Each fan tray is held by two screws that a technician works by thumb, or with a screwdriver if one is stuck. The screw runs into an M3 nut at the chassis face, which is the datum; ahead of it a fixed ferrule, 7.5 mm across, has its front end at 9.8 mm and an inner web with a 4 mm bore from 6.3 to 7 mm. A spring 5.2 across stands on the web and pushes the screw out 4.5 mm when it is free, and its tip must then hide inside the 2 mm thick ear on the chassis. A washer, 1.2 thick with a 3.05 bore, is passed over the thread and pressed on behind the web to keep the screw captive; the shank needs 0.45 mm of float. The yearly need is 10,000.

At 10,000 a year the blank is cold headed from C10C steel. Knurl, thread and relief are rolled, and the screw is nickel plated.

The knob is 8 mm across, so it covers the ferrule's end and bottoms on it. It is 2.6 mm high with 36 teeth for the thumb. A 1 mm slot and a cross take either kind of screwdriver.

The shank is 3.1 mm, which leaves the float in the web and grips the washer by 0.05 mm. It is 9.2 mm long and ends flush with the washer's back.

The M3 thread is 4.5 mm long and reaches 4.4 mm past the chassis face when done up. Sprung out, the tip ends 0.1 mm inside the ear. A relief, 2.3 mm across and 0.5 long, separates thread and shank, so the knob seats before the nut can reach the thread's end.

CAD program (FreeCAD, mm):

```python
"""Thumbscrew. z = 0 is the underside of the knob."""

import math

import FreeCAD as App
import Part
from FreeCAD import Vector

SCREW_D = 3
FERRULE_L = 7.8
SEAT_L = 1.9
SHANK_D = 3.1
WASHER_T = 1.2
WEB = (4.3, 5)
KNOB_D, KNOB_H, KNURLS, KNURL_DEEP, EDGE = 8, 2.6, 36, 0.18, 0.3
TRAVEL = 4.5
THREAD_L = 4.5
RELIEF_D = 2.3  # behind the thread, so that the knob seats before the nut meets the shank
DRIVE_W, CROSS_L, CROSS_DEEP, SLOT_DEEP = 1, 4.6, 1.7, 0.8  # the cross has straight walls
KNOB_Z = FERRULE_L + TRAVEL
THUMB_L = KNOB_Z + SEAT_L
SHANK_L = KNOB_Z - WEB[0] + WASHER_T


def knurl():
    points = []
    for k in range(2 * KNURLS):
        angle = math.pi * k / KNURLS
        radius = KNOB_D / 2 - k % 2 * KNURL_DEEP
        points.append(Vector(radius * math.cos(angle), radius * math.sin(angle), 0))
    return Part.Face(Part.makePolygon(points + points[:1]))


def recess(length, width, depth):
    corner = Vector(-length / 2, -width / 2, KNOB_H - depth)
    return Part.makeBox(length, width, depth, corner)


knob = Part.makeCylinder(KNOB_D / 2 + 0.05, KNOB_H)
rims = [e for e in knob.Edges if isinstance(e.Curve, Part.Circle)]
knob = knob.makeChamfer(EDGE + 0.05, rims)
knob = knob.common(knurl().extrude(Vector(0, 0, KNOB_H)))

shank = Part.makeCylinder(SHANK_D / 2, SHANK_L, Vector(0, 0, -SHANK_L))
relief = Part.makeCylinder(
    RELIEF_D / 2, THUMB_L - THREAD_L - SHANK_L, Vector(0, 0, THREAD_L - THUMB_L)
)
thread = Part.makeCylinder(SCREW_D / 2, THREAD_L, Vector(0, 0, -THUMB_L))
tip = [e for e in thread.Edges if abs(e.CenterOfMass.z + THUMB_L) < 0.001]
thread = thread.makeChamfer(0.4, tip)

screw = knob.multiFuse([shank, relief, thread])
screw = screw.cut(recess(CROSS_L, DRIVE_W, CROSS_DEEP))
screw = screw.cut(recess(DRIVE_W, CROSS_L, CROSS_DEEP))
screw = screw.cut(recess(2 * KNOB_D, DRIVE_W, SLOT_DEEP))

result = screw.removeSplitter()
Part.show(result)
```
